A rear castor of our robot hangs from a swinging arm. Design the level plate between the two.

Datum is the castor's swivel axis, at the plate's underside. The castor's top plate, 77 mm long and 67 mm wide, is bolted against the underside with four M8 at 61.5 mm lengthwise and 51.5 mm across. An upright steel web, 8 mm thick, is welded to the underside from 41 to 66 mm ahead of the axis, its middle 2 mm to one side. On top, over the axis, stands a rubber stop buffer with an M6 stud 6 mm long.

The plate moves up and down in a chassis window 125 mm long and 84 mm wide, whose middle lies 11.5 mm ahead of the axis. The castor carries 150 N, and its wheel trails 24 mm behind the axis. Damp indoor floors. 40 a year.

This is a flat 8 mm plate of S235, 109 x 76 mm, which leaves 8 mm at each end of the window and 4 mm at each side. It is laser cut, tumbled, welded to its web and powder coated.

Thickness follows from the buffer and the weld. The M6 stud needs 6 mm of thread, and an 8 mm plate matches the 8 mm web. Strength is no issue: the wheel stands 65 mm behind the web's near end, so 150 N gives 9.8 N m, and 12 MPa across the full width.

The plate reaches 66 mm ahead of the swivel and only 43 mm behind it, because the web needs its place in front of the castor's own plate. The four 8.5 mm holes leave the M8 bolts some play for lining up. Corners have a 6 mm radius.

CAD program (CadQuery, mm):

```python
"""Castor pad."""

import cadquery as cq

ROCKER_T = 8
PAD_X = (-333, -224)
PAD_W = 76
CASTOR_X = 290
CASTOR_HX = 61.5
CASTOR_HY = 51.5

result = (
    cq.Workplane("XY")
    .center(sum(PAD_X) / 2 + CASTOR_X, 0)
    .box(PAD_X[1] - PAD_X[0], PAD_W, ROCKER_T, centered=(True, True, False))
    .edges("|Z")
    .fillet(6)
    .faces(">Z")
    .workplane(origin=(0, 0, 0))
    .hole(6)
    .faces(">Z")
    .workplane(origin=(0, 0, 0))
    .rarray(CASTOR_HX, CASTOR_HY, 2, 2)
    .hole(2 * 4.25)
)
```
